- Carries a 300 mm grinding wheel at 3000 rpm on air bearings and leads pure water to it.
- Datum: the axis at the wheel's grinding face, z up.
- Wheel mount: face at z = 58, with a centring bore of 40 mm, 5 mm deep, and a seal ring of 52 mm outside diameter. Six M10 × 30 screws on a 76 mm circle hold it, with 14 mm of their length in the mount.
- Bronze sleeve: bore 100.04 mm, z = 125 to 345.
- Thrust faces at z = 99.98 and 125.02, with room of 172 mm diameter between them. The upper one begins at 116 mm diameter. The lower one has a 110.6 mm opening, down to z = 70.
- All air films are 20 µm, fed at 5 bar.
- Motor rotor: bore 70 mm, outside 110 mm, z = 385 to 485, shrunk on. Torque 24 N·m, peak 48.
- Rotary union: stem M16 × 1.5, shoulder at z = 553. The cover below it has a 32 mm bore.
- Grinding pushes up on the wheel's rim, at 148 mm radius, with 300 N.
- Slurry near the lower end. 60 a year.

Strength isn't the question here. At the 70 mm rotor seat, the thinnest place that carries torque, 48 N·m gives 16 × 48,000 / (π × 70³) = 0.7 MPa. What counts is that the shaft stays true within 20 µm films.

I turn it from 420 stainless, harden it and grind it between centres, then balance it. Water runs through it, so plain steel would rust, and a hard surface survives a touch on the bronze if the air fails.

The journal is 100 mm. The collar, in one piece with it, is 170 mm in diameter and 25 mm thick, which leaves 20 µm on each side. The 300 N act on π/4 × (170² − 116²) = 12,100 mm², or 0.025 MPa, against 0.5 MPa of supply. At 148 mm radius they also tilt the shaft, with 300 × 0.148 = 44 N·m. The two halves of the sleeve, whose middles lie 110 mm apart, take this with 44,400 / 110 = 404 N each, on 100 × 110 mm, or 0.037 MPa.

The nose is 110 mm, with a 39.96 mm spigot and six M10 threads for the wheel mount. Above the journal a shoulder stops the rotor on its 70.04 mm seat. The 30 mm top end leaves 7 mm of wall round the union's thread. A 10 mm bore carries the water.

The part in OpenSCAD (millimetres):

```openscad
// Spindle shaft.

$fn = 180;
eps = 0.01;

LEAD_IN = 1;
EDGE = 0.5;
ROUND = 16;  // steps in a fillet

PILOT = 5;
SPIGOT_D = 40;
SHAFT_BORE = 10;
UNION_D = 16;
JOURNAL = 100;
ROTOR_BORE = 70;
NOSE_Z = 58;
COLLAR_Z = [100, 125];
STACK_Z = [385, 485];
CAP_TOP = 555;

MOUNT_D = 10;
MOUNT_PITCH = 1.5;
MOUNT_LENGTH = 30;
MOUNT_GRIP = 14;
MOUNT_CIRCLE = 76;
MOUNT_COUNT = 6;

top = CAP_TOP - 2;
tip = NOSE_Z - PILOT + 1;
spigot = SPIGOT_D / 2 - 0.02;
seat = ROTOR_BORE / 2 + 0.02;

function toward(a, b) = let (v = [b[0] - a[0], b[1] - a[1]]) v / norm(v);

// A square corner at p, cut back by size along u and v: one step is a chamfer, more make a fillet.
function corner(p, u, v, size, steps) = [
    for (i = [0 : steps])
        let (t = 90 * i / steps)
        p + size * (u * (1 - sin(t)) + v * (1 - cos(t)))
];

// A polygon of corners [r, z], [r, z, chamfer] or [r, z, radius, ROUND].
module outline(corners) {
    n = len(corners);
    polygon([
        for (i = [0 : n - 1])
            let (c = corners[i], p = [c[0], c[1]])
            each len(c) == 2 ? [p] : corner(
                p,
                toward(c, corners[(i + n - 1) % n]),
                toward(c, corners[(i + 1) % n]),
                c[2],
                len(c) > 3 ? c[3] : 1
            )
    ]);
}

// Revolves a section of corners about z.
module turned(corners) {
    rotate_extrude() outline(corners);
}

module mount_holes() {
    depth = MOUNT_LENGTH + 3 * MOUNT_PITCH - MOUNT_GRIP;
    for (k = [0 : MOUNT_COUNT - 1])
        rotate([0, 0, 30 + 360 * k / MOUNT_COUNT])
            translate([MOUNT_CIRCLE / 2, 0, NOSE_Z - eps])
                cylinder(d = MOUNT_D, h = depth + eps);
}

difference() {
    turned([
        [0, tip],
        [spigot, tip, LEAD_IN],
        [spigot, NOSE_Z],
        [55, NOSE_Z, LEAD_IN],
        [55, COLLAR_Z[0], 0.5, ROUND],
        [85, COLLAR_Z[0], EDGE],
        [85, COLLAR_Z[1], EDGE],
        [JOURNAL / 2, COLLAR_Z[1], 0.5, ROUND],
        [JOURNAL / 2, STACK_Z[0], LEAD_IN],
        [seat, STACK_Z[0]],
        [seat, STACK_Z[1] + 15, LEAD_IN],
        [15, STACK_Z[1] + 15, 3, ROUND],
        [15, top, LEAD_IN],
        [0, top]
    ]);

    // grinding water
    cylinder(d = SHAFT_BORE, h = top + eps);
    translate([0, 0, top - 20])
        cylinder(d = UNION_D, h = 20 + eps);

    mount_holes();
}
```
